Design the hollow shaft that joins a mitre gear to a spur pinion in a robot's wrist. Another shaft, 17 mm in diameter, runs inside it at its own speed.

Levels are measured along the shaft from the mitre gears' apex.
- Mitre gear: hub from 28.5 to 71 mm, with a pressed spline 32 × 0.5 (62 teeth, 25° flanks) and a ground bore of 29.9 mm.
- Spur wheel: module 2, 85 teeth, profile shift −0.5, teeth from 71.5 to 90.5 mm, centre distance 103 mm. The ratio is 18:85.
- Thrust washers run at 28.5 and 90.5 mm.
- Peak torque 106 Nm, both ways.
- Oil-lubricated. Teeth can't be ground after hardening.
- 1,200 a year.

Pinion and sleeve are one piece, because a separate pinion would need a joint over a bore that already takes much of the section. 106 Nm at 18 mm puts 5.9 kN on the teeth, so I choose 16MnCr5, hobbed and case-hardened. The spline is masked and stays tough.

The pinion's profile shift of +0.5 matches the wheel. Behind it the sleeve drops to 29.93 mm, below the pinion's 33 mm root, so the hob runs out freely. That same length centres the mitre gear's bore with a light press.

The inner shaft runs on needles at both ends. Under the pinion they run straight on the hardened, ground bore of 21.02 mm, which leaves 6 mm below the roots. At the soft splined end a drawn cup brings its own track. There the wall is 3.3 mm, and torsion gives about 32 MPa.

The part in CadQuery (millimetres):

```python
"""Cross sleeve."""

from math import acos, cos, degrees, radians, sin, tan
import cadquery as cq

SLIP = 0.04
PRESS = 0.03
LEAD_IN = 0.5
SHIM = 0.5  # picked at assembly, to set a bearing pair's preload or a mitre pair's play


def polar(radius, angle):
    return radius * cos(radians(angle)), radius * sin(radians(angle))


class Gear:
    def __init__(self, module, teeth, shift, angle=20, play=0.02):
        self.module, self.teeth, self.shift, self.angle, self.play = module, teeth, shift, angle, play


WRIST_PINION = Gear(2, 18, 0.5)
MITRE_SPLINE = Gear(0.5, 62, -0.1, 25)  # after DIN 5480, with the depth and flank angle of the shop's hob
WASHER = 1.5
PAIR_SEATS = (35, 52)
PAIR_END = PAIR_SEATS[1] + 15


def tip(gear):
    return gear.module * (gear.teeth / 2 + 1 + gear.shift)


def half_tooth(gear, radius):
    """Half the angle that an involute tooth takes at a radius."""
    pitch, lean = gear.module * gear.teeth / 2, radians(gear.angle)
    roll = acos(min(1, pitch * cos(lean) / radius))
    return 90 / gear.teeth + degrees((gear.shift * tan(lean) - gear.play / 2) * gear.module / pitch + tan(lean) - lean - tan(roll) + roll)


def root_radius(gear):
    return tip(gear) - 2.25 * gear.module


def spline_outline(gear, outer):
    """Fine involute teeth with their flanks drawn straight, out to a radius."""
    root = root_radius(gear)
    return [polar(r, 360 * k / gear.teeth + side * half_tooth(gear, r)) for k in range(gear.teeth) for r, side in ((root, -1), (outer, -1), (outer, 1), (root, 1))]


def spline_gaps(gear, start, end):
    return (
        cq.Workplane("XY", origin=(0, 0, start))
        .circle(tip(gear) + 0.5)
        .polyline(spline_outline(gear, tip(gear) + 0.02)).close()
        .extrude(end - start)
    )


def pinion_gaps(gear, start, end):
    """The room between involute teeth, each flank an arc that runs straight in to the root circle."""
    root, top = root_radius(gear), tip(gear) + 0.1
    foot = max(root, gear.module * gear.teeth / 2 * cos(radians(gear.angle)))
    middle = (foot + top) / 2
    pitch = 360 / gear.teeth

    def flank(r, k, side):
        return polar(r, k * pitch + side * half_tooth(gear, r))

    gaps = cq.Workplane("XY", origin=(0, 0, start)).circle(tip(gear) + 2).moveTo(*flank(root, 0, -1))
    for k in range(gear.teeth):
        gaps = (
            gaps.lineTo(*flank(foot, k, -1))
            .threePointArc(flank(middle, k, -1), flank(top, k, -1))
            .lineTo(*flank(top, k, 1))
            .threePointArc(flank(middle, k, 1), flank(foot, k, 1))
            .lineTo(*flank(root, k, 1))
            .threePointArc(polar(root, (k + 0.5) * pitch), flank(root, k + 1, -1))
        )
    return gaps.close().extrude(end - start)


def hub_bore(spline):
    return round(2 * tip(spline) - 4 * spline.module, 2)


SMALL_END = 26.5
TILT_END = PAIR_END + 4
SMALL_BACK = SMALL_END + SHIM  # each small mitre stands on a shim of its own
TILT_FACE = SMALL_BACK + WASHER
PLANE_5 = (71.5, 90.5)
MITRE_PILOT = hub_bore(MITRE_SPLINE) + PRESS

top = PLANE_5[1]
spline_end = TILT_END - 16
spline_r, pilot_r, pinion_r = tip(MITRE_SPLINE), MITRE_PILOT / 2, tip(WRIST_PINION)

# A bore with a needle bearing's seat at each end
bore_r = 18 / 2
cup_r, cup_floor = (23 - PRESS) / 2, TILT_FACE + 17  # HK1712
cage_r, cage_floor = (21 + SLIP / 2) / 2, top - 13.5  # K17

profile = [
    (cup_r + LEAD_IN, TILT_FACE),
    (spline_r - LEAD_IN, TILT_FACE),
    (spline_r, TILT_FACE + LEAD_IN),
    (spline_r, spline_end),
    (pilot_r, spline_end),
    (pilot_r, TILT_END),
    (pinion_r - LEAD_IN, TILT_END),
    (pinion_r, TILT_END + LEAD_IN),
    (pinion_r, top - LEAD_IN),
    (pinion_r - LEAD_IN, top),
    (cage_r + LEAD_IN, top),
    (cage_r, top - LEAD_IN),
    (cage_r, cage_floor),
    (bore_r + LEAD_IN, cage_floor),
    (bore_r, cage_floor - LEAD_IN),
    (bore_r, cup_floor + LEAD_IN),
    (bore_r + LEAD_IN, cup_floor),
    (cup_r, cup_floor),
    (cup_r, TILT_FACE + LEAD_IN),
]

result = (
    cq.Workplane("XZ")
    .polyline(profile).close()
    .revolve(360, (0, 0), (0, 1))
    .cut(pinion_gaps(WRIST_PINION, TILT_END - 1, top + 1))
    .cut(spline_gaps(MITRE_SPLINE, TILT_FACE - 1, spline_end))
)
```
